- Job: hold the protective jacket of a dispenser's glass cylinder down on its socket, and centre the neck of the two-part housing.
- Datum: the socket's rim, heights upward.
- Socket: outer thread 24 x 1, from -6 mm to the rim; a shelf lies at -7 mm.
- Jacket: 20.5 mm tube with a foot 22.7 mm across and 1.6 mm thick, standing on the rim.
- Housing neck: 27.1 mm bore, top edge at +1 mm. The housing is already closed when this part goes in from above.
- A sliding sleeve rests at +4.5 mm and can be lifted out of the way for a spanner.
- Load: the jacket pulls up with 60 N, 13 mm off the axis, at the top of a rough stroke.
- Steam at 121 °C; spilt acid and ethanol.
- Yearly need: 20,000.

The thread has to pass down through a 27.1 mm neck, so the shank is 27 mm across and fills it with 0.05 mm a side. That centres the housing and leaves 1.5 mm of wall outside the 24 mm thread.

An inward ledge with a 20.7 mm hole clears the jacket's tube and bears on 1 mm of its foot. The off-centre pull peaks at 60/68 + 780/(π × 10.85²) = 3.0 N per mm of rim. On a 1.15 mm lever, the 1.7 mm thick ledge sees about 7 MPa, which glass-filled PP carries easily.

The head stands just above the neck, where a spanner reaches it once the sleeve is lifted. It has eight flats, 27 mm across, so the spanner can take a new grip every 45°. Its top is at 3.3 mm, 1.2 mm below the resting sleeve.

It is injection moulded, with a core that unscrews from the thread.

The model, in CadQuery:

```python
"""Cylinder nut. The socket's rim is at z = 49. A 27 spanner reaches its head when the sleeve is lifted."""

import math

import cadquery as cq

WALL = 2
PLAY = 0.2
SOCKET_D = 24
HOUSING_TOP = 50
CEILING = HOUSING_TOP - WALL - 0.8
JACKET_D = 20.5
FOOT_TOP = 50.6
NUT_D, NUT_CORNERS, NUT_LOW, NUT_HEAD, NUT_TOP = 27, 28.2, 43, 50.1, 52.3


def octagon(body, across, low, top):
    """Cuts eight spanner flats between two heights."""
    corner = across / 2 / math.cos(math.radians(22.5))
    angles = [math.radians(22.5 + 45 * i) for i in range(8)]
    ring = (
        cq.Workplane("XY", origin=(0, 0, low))
        .circle(across)
        .polyline([(corner * math.cos(a), corner * math.sin(a)) for a in angles])
        .close()
        .extrude(top - low)
    )
    return body.cut(ring)


r, head, hole = NUT_D / 2, NUT_CORNERS / 2, (JACKET_D + PLAY) / 2
rounding = 0.4

nut = (
    cq.Workplane("XZ")
    .moveTo(SOCKET_D / 2, NUT_LOW)
    .lineTo(r - 0.1, NUT_LOW)
    .lineTo(r, CEILING)
    .lineTo(r, NUT_HEAD)
    .lineTo(head, NUT_HEAD)
    .lineTo(head, NUT_TOP - rounding)
    .tangentArcPoint((head - rounding, NUT_TOP), relative=False)
    .lineTo(hole, NUT_TOP)
    .lineTo(hole, FOOT_TOP)
    .lineTo(SOCKET_D / 2, FOOT_TOP)
    .close()
    .revolve(360, (0, 0, 0), (0, 1, 0))
)

result = octagon(nut, NUT_D + 0.02, NUT_HEAD, NUT_TOP)
```
